A survey boat has an open well through its hull for instruments. This part closes the well at the bottom, so that the water runs smoothly past an echo sounder. One per boat, 150 boats a year.

Positions are from the well's axis, aft positive.
- Well bore 194 mm. The part must lift out through it.
- It hangs on four rods, 10 mm across and tapped M6, on a 170 mm circle at 45 degrees to the centre line.
- Sounder, 70 mm across, at +46 mm; its face is to lie flush.
- Probe, 76 mm across, at -47 mm. It slides up and down through the part, and pushes it aft with about 45 N when lowered at 3 m/s.
- Underside smooth, and no lower than the keel.
- Salt water, gravel on landing.

A flat disc does this job, so I cut it from 5 mm ABS sheet. It doesn't corrode, and it needs no tool and no coating.

At 192 mm it has 1 mm of play all round, enough to lift out. The play round the sounder is smaller, 0.5 mm, and limits what the probe's push can do: the rods carry the 45 N in bending, and if they give by more than 0.5 mm, the disc leans on the sounder, before it can reach the well's wall.

The probe's hole is 78 mm, for an easy slide, and the sounder's is 71 mm, to keep the gap round its face small. Between them stands a web of 18.5 mm, and 10 mm remain outside the probe's hole.

The rods' screws are countersunk from below to keep the underside smooth. Their sinks are about 3.5 mm deep, which leaves 1.5 mm of straight hole in the 5 mm sheet.

CAD program (CadQuery, mm):

```python
"""Pool plate. It carries the keel's line across the moon pool, so that smooth water meets the sounder's face, which lies flush in it."""

import cadquery as cq

POOL_D = 194
PROFILER_PCD, PROFILER_BOLT = 170, 6.6  # the circle of the four rods, and the holes for their M6 screws
POOL_PLATE_D = POOL_D - 2
POOL_PLATE_T = 5
PROBE_X = -47
PROBE_D = 76
POLE_X = 46
SOUNDER_D = 70

plate = (
    cq.Workplane("XY")
    .circle(POOL_PLATE_D / 2)
    .moveTo(PROBE_X, 0)
    .circle(PROBE_D / 2 + 1)
    .moveTo(POLE_X, 0)
    .circle(SOUNDER_D / 2 + 0.5)
    .extrude(POOL_PLATE_T)
    .faces("<Z")
    .workplane(origin=(0, 0, 0))
    .polarArray(PROFILER_PCD / 2, 45, 360, 4)
    .cskHole(PROFILER_BOLT, 13.5, 90)
)

result = plate
```
